Inside a robot joint, a round motor drive board gives off 18 W, which has to reach the aluminium plate below it. The datum is the joint's axis and the plate's rim face, which runs from 110 to 142 mm in diameter. The board's underside is 15 mm above that face. A 1.5 mm thermal pad goes between and should be squeezed by 0.3 mm.

A brake 110 mm across fills the middle and stands 6.5 mm above the rim. An encoder head, 54 mm across, surrounds the axis up to the board. The motor's plug, 8 mm deep and 21 mm wide, stands at a radius of 66 mm in the middle of the space; hexagonal posts to either side leave about 57 mm between them. The transistors sit over radii of 31 to 58 mm. Vibration is that of a moving arm. With three such joints in each of 300 robots, 900 are needed a year.

Heat has to cross from above the brake to the rim outside it, so the part is a thick shelf on a foot. It is milled from 6061-T6 flat bar, which conducts well and needs no tooling.

The block is 13.8 mm high, which leaves 1.2 mm for the squeezed pad. A 7 mm step underneath clears the brake by 0.5 mm in height and 1 mm in radius. The shelf over it is 6.8 mm thick and 52 mm wide. From the pad's middle to the foot the heat travels about 12 mm: 0.012 / (167 × 0.000354) = 0.2 K/W, or 4 K at 18 W.

A 23 mm wide notch in the outer edge gives the motor plug 1 mm of room on each side. Two M4 screws, sunk 5 mm, press the foot onto the plate. They stand outside the pad's area, so the pad lies on an unbroken face. The surface stays bare.

CAD program (CadQuery, mm):

```python
"""Heat block. Takes the 18 W of a large board's bridges to the rear plate, and so to the housing: 2.5 W through 10 K/W of vias and pad, and 0.8 K/W beyond, leave a transistor 40 K over the plate."""

import cadquery as cq

CLEARANCE = {2.5: 2.9, 3: 3.4, 4: 4.5, 5: 5.5, 6: 6.6, 8: 9, 10: 11, 12: 13.5}
COUNTERBORE = {3: 6.5, 4: 8, 5: 10, 6: 11, 8: 14}

post = 15

# Blind-mate connector between the rear plate and the board
plug_r, plug_w, plug_t, plug_corner = 66, 21, 8, 4

inner, outer, width = 31, 69, 52
pad_t, squeeze = 1.5, 0.3
screw, screw_at, counterbore = 4, (63, 19), 5
step = (56, 7)
height = post - pad_t + squeeze

HEAT_BLOCK_PLAY = 2  # round the motor's plug


def bay(play):
    """Room for a connector, open to the rim; x runs outward."""
    return (
        cq.Workplane("XY", origin=(plug_r - (plug_t + play) / 2, 0, 0))
        .box(4 * plug_t, plug_w + play, height, centered=(False, True, False))
        .edges("|Z")
        .fillet(plug_corner)
    )


block = cq.Workplane("XY", origin=(inner, 0, 0)).box(outer - inner, width, height, centered=(False, True, False))
block = block.cut(cq.Workplane("XY").box(step[0], width, step[1], centered=(False, True, False)))  # over the brake
block = block.cut(bay(HEAT_BLOCK_PLAY))

result = (
    block.faces(">Z")
    .workplane(origin=(0, 0, height))
    .pushPoints([(screw_at[0], side * screw_at[1]) for side in (-1, 1)])
    .cboreHole(CLEARANCE[screw], COUNTERBORE[screw], counterbore)
)
```
